- The ring round a thruster's propeller: it guides the water and keeps fingers, ropes and stones off the blades.
- Datum: the thruster's axis and the plane of three steel spokes, 120 degrees apart. Downstream is positive.
- Spokes: 3.98 mm across, outer ends at radius 27.75. An M2.5 screw head, 5 across and 2.1 high, sits on each end.
- Propeller: 46 across, blades between +16 and +22, running both ways.
- Room: a float's skin passes 37 from the axis. In two of the three positions a side plate, 23.5 from the axis, ends at -9.
- Load: a 100 N knock from the side at +13.
- Salt water and sun. 240 a year.

The section is a curved inlet, a straight throat and a slight flare, with three bosses and a grille inside. Printing in nylon powder makes that in one piece without a mould, and PA12 gives under a knock where a brittle plastic would chip.

The throat is 47.5 across, so the blades have 0.75 all round. It runs from +5 to +26, past both ends of the blades. The mouth opens to 54.6 on a curve, and the outside tapers from 59 to 52. That leaves 3.3 of wall at the throat's thin end. Whether a 100 N knock brings it on to the blades is to be tested.

A printed hole is not true enough to centre a ring on this gap. The bosses, 7.2 across and 7 long, are therefore reamed to 4 in a jig that enters by the outlet and centres on the throat. The screw heads sit in 5.4 recesses; they clamp the spokes and merely keep the duct from sliding off.

A plain ring would guard the blades from the side only. With both ends open, 12.75 is left between the throat and the propeller's hub, which is 22 across, and a finger meets the blades 20 inside the mouth or 14 inside the outlet. Each end therefore takes a grille with gaps of 3 at most. That stops the vehicle's own tether, which is 4 across, and for fingers ISO 13857 then asks a distance of only 2. Thinner line and grit still pass. 
The mouth's grille is printed with the duct and goes round the neck that bears the spokes, 22 across. Its three rings leave gaps of 2.8 at most and stop 0.5 short of the spokes. Twelve ribs, 5 deep, run between the spokes and carry the rings.

The outlet's grille must come off, as the propeller goes in there after the duct. It is a piece of its own, asked of the thruster's designer: 2 thick, in the same nylon, with ribs that make it 5 deep outward, as it would rub on the hub if it were pushed in by 2.5. It needs a hole of 18 in the middle: the turning hub is 15.3 across there and stands out by 2.3, and the fixed stem within it by 5.5. Three tapping screws, 2.2 x 6.5, hold it. The duct's wall is only 1.6 at that end, so three ridges, 5 across, run along the outside to take them, 27 from the axis and within the 59. No thruster is to run without this grille.

The grilles cost some thrust, which is to be measured.

The model, in FreeCAD:

```python
"""Duct. The origin is on the thruster's axis, 31 upstream of the spokes' plane; z runs downstream."""

from math import copysign, cos, radians, sin, sqrt
import FreeCAD as App
import Part
from FreeCAD import Vector

THIRD_ANGLES = (0, 120, 240)
DUCT_Z, DUCT_END, THROAT_D = 27, 67, 47.5
SPOKE_Z = 31
SPOKE_D = 4
SPOKE_L = 17
SPOKE_FOOT = 10.75
SPOKE_SEAT, SPOKE_BOSS_D, SPOKE_BOSS_L = SPOKE_FOOT + SPOKE_L, 7.2, 7
DUCT = [(57.4, DUCT_Z), (59, DUCT_Z + 1.4, 1.7), (59, DUCT_Z + 7), (52, DUCT_END)]
DUCT_BORE = [(54.6, DUCT_Z), (THROAT_D, DUCT_Z + 9, -13.5), (THROAT_D, DUCT_END - 10), (48.8, DUCT_END)]
GRILLE_RS, GRILLE_W, GRILLE_T = (21.5, 17.5, 13.5), 1.4, 1.5  # rings in the mouth: inner radii from the outermost, width, depth
RIB_R, RIB_L, RIB_T, RIBS = 21, 14, 5, 12  # they carry the rings, and pass between the spokes
RIDGE_R, RIDGE_D, RIDGE_L = 27, 5, 30  # for the screws of the outlet's grille
RIDGE_PILOT = (1.7, 6)  # diameter and depth, for ST2.2 tapping screws

Z_AXIS = Vector(0, 0, 1)


def polar(r, angle):
    return r * cos(radians(angle)), r * sin(radians(angle))


def half_section(outline):
    """The face between the z axis and an outline of (diameter, z, radius of the arc that ends there)."""
    corners = [(0, outline[0][1]), *outline, (0, outline[-1][1]), (0, outline[0][1])]
    edges = []
    for a, b in zip(corners, corners[1:]):
        start, end = Vector(a[0] / 2, 0, a[1]), Vector(b[0] / 2, 0, b[1])
        if len(b) == 3:
            # a positive radius bulges away from the axis, a negative one towards it
            chord = end - start
            sagitta = abs(b[2]) - sqrt(b[2] ** 2 - (chord.Length / 2) ** 2)
            side = Vector(chord.z, 0, -chord.x) * (copysign(sagitta, b[2]) / chord.Length)
            edges.append(Part.Arc(start, (start + end) * 0.5 + side, end).toShape())
        else:
            edges.append(Part.LineSegment(start, end).toShape())
    return Part.Face(Part.Wire(edges))


def turn(outline):
    return half_section(outline).revolve(Vector(0, 0, 0), Z_AXIS, 360)


def drill(at, along, d, depth):
    """A hole from a point."""
    return Part.makeCylinder(d / 2, depth, at, along)


DUCT_HOLES = [(Vector(*polar(SPOKE_SEAT, a), SPOKE_Z), Vector(*polar(-1, a), 0), SPOKE_D, SPOKE_BOSS_L + 1) for a in THIRD_ANGLES] + [
    (Vector(*polar(RIDGE_R, a + 60), DUCT_END), Vector(0, 0, -1), *RIDGE_PILOT) for a in THIRD_ANGLES]

part = turn(DUCT).cut(turn(DUCT_BORE))

added = []
rib = Part.makeBox(RIB_L, GRILLE_W, RIB_T, Vector(RIB_R - RIB_L / 2, -GRILLE_W / 2, DUCT_Z))
for i in range(RIBS):
    added.append(rib.rotated(Vector(0, 0, 0), Z_AXIS, (i + 0.5) * 360 / RIBS))
for r in GRILLE_RS:
    base = Vector(0, 0, DUCT_Z)
    added.append(Part.makeCylinder(r + GRILLE_W, GRILLE_T, base).cut(Part.makeCylinder(r, GRILLE_T, base)))
for angle in THIRD_ANGLES:
    added.append(Part.makeCylinder(RIDGE_D / 2, RIDGE_L, Vector(*polar(RIDGE_R, angle + 60), DUCT_END - RIDGE_L)))

holes = []
for angle in THIRD_ANGLES:
    seat, out = Vector(*polar(SPOKE_SEAT, angle), SPOKE_Z), Vector(*polar(1, angle), 0)
    added.append(Part.makeCylinder(SPOKE_BOSS_D / 2, SPOKE_BOSS_L + 0.3, seat - out * SPOKE_BOSS_L, out))
    holes.append(drill(seat, out, 5.4, 4))
for hole in DUCT_HOLES:
    holes.append(drill(*hole))

part = part.multiFuse(added).removeSplitter()
result = part.cut(holes).removeSplitter()
Part.show(result)
```
